Two of these reach forward out of a serving robot's torso and hold its tray from below, 100 mm either side of the centre line; 10 a year are wanted. Measured from the body's middle, the frame offers two 19 mm square crossbars, 76 mm ahead and 76 mm behind, whose undersides are level with the tray's underside; the torso's front skin is at 130 and can be cut to suit, and the tray's flat floor runs from about 138 to 383 mm ahead. Two arms also clamp the tray's side walls 315 mm ahead, with a thumb screw each, and steady it against tipping forward. The tray carries 2 kg and, with those screws out, must slide off forward over a clear top, drinks get spilled, and someone pressing on the tray can put 100 N on the tip of one piece.

The crossbars' undersides and the tray's underside share one level, so a straight tube bolted under both bars carries the tray with no bracket or bend. The bolt heads lie below, and the top stays clear where the tray slides.

I take 19.05 mm square 6063-T6 tube with a 1.6 wall. It is 395 long, from 90 behind the middle to 305 ahead, past the tray's middle at 260.

The front bolt hole is the weakest section. A 100 N push at the tip bends it with 100 × 229 = 22.9 N·m. With 8.2 and 5.5 mm holes taken out of the lower and upper walls, 405 mm³ remains, so the stress is about 57 MPa, roughly a third of the yield. The larger hole lets in a sleeve that keeps the bolt from crushing the tube. Under its half of the 2 kg, the tip sinks about 0.2 mm. The open front end takes a bought plug.

The model, in build123d:

```python
"""Tray bearer. y = 0 is the body's middle and -y is ahead; x = 0 and z = 0 lie on the tube's axis, half a tube below the tray's underside."""

from build123d import *

SIDES = (1, -1)
UP = (0, 0, 1)
DOWN = (0, 0, -1)
ON = (Align.CENTER, Align.CENTER, Align.MIN)
TUBE, TUBE_WALL = 19.05, 1.6  # 3/4 inch square tube
SLEEVE_HOLE = 8.2
CLEAR = {2.9: 3.2, 3: 3.4, 3.5: 3.8, 4: 4.5, 5: 5.5, 10: 10.5}
POST_Y = 95
CROSSBAR_Y = POST_Y - TUBE
BEARER_Y = (-305, 90)


def at(point, way=UP, x=None):
    return Location(Plane(point, x_dir=x, z_dir=way))


def square_tube():
    with BuildSketch() as section:
        Rectangle(TUBE, TUBE)
        Rectangle(TUBE - 2 * TUBE_WALL, TUBE - 2 * TUBE_WALL, mode=Mode.SUBTRACT)
    return section.sketch


def bolt_way():
    """What is drilled out of a square tube for a bolt, and for its sleeve on the side of +z."""
    with BuildPart() as way:
        Cylinder(CLEAR[5] / 2, TUBE)
        Cylinder(SLEEVE_HOLE / 2, TUBE / 2, align=ON)
    return way.part


with BuildPart() as bearer:
    extrude(Plane.XZ.offset(-BEARER_Y[1]) * square_tube(), BEARER_Y[1] - BEARER_Y[0])
    with Locations(*[at((0, s * CROSSBAR_Y, 0), DOWN) for s in SIDES]):
        add(bolt_way(), mode=Mode.SUBTRACT)

result = bearer.part
```
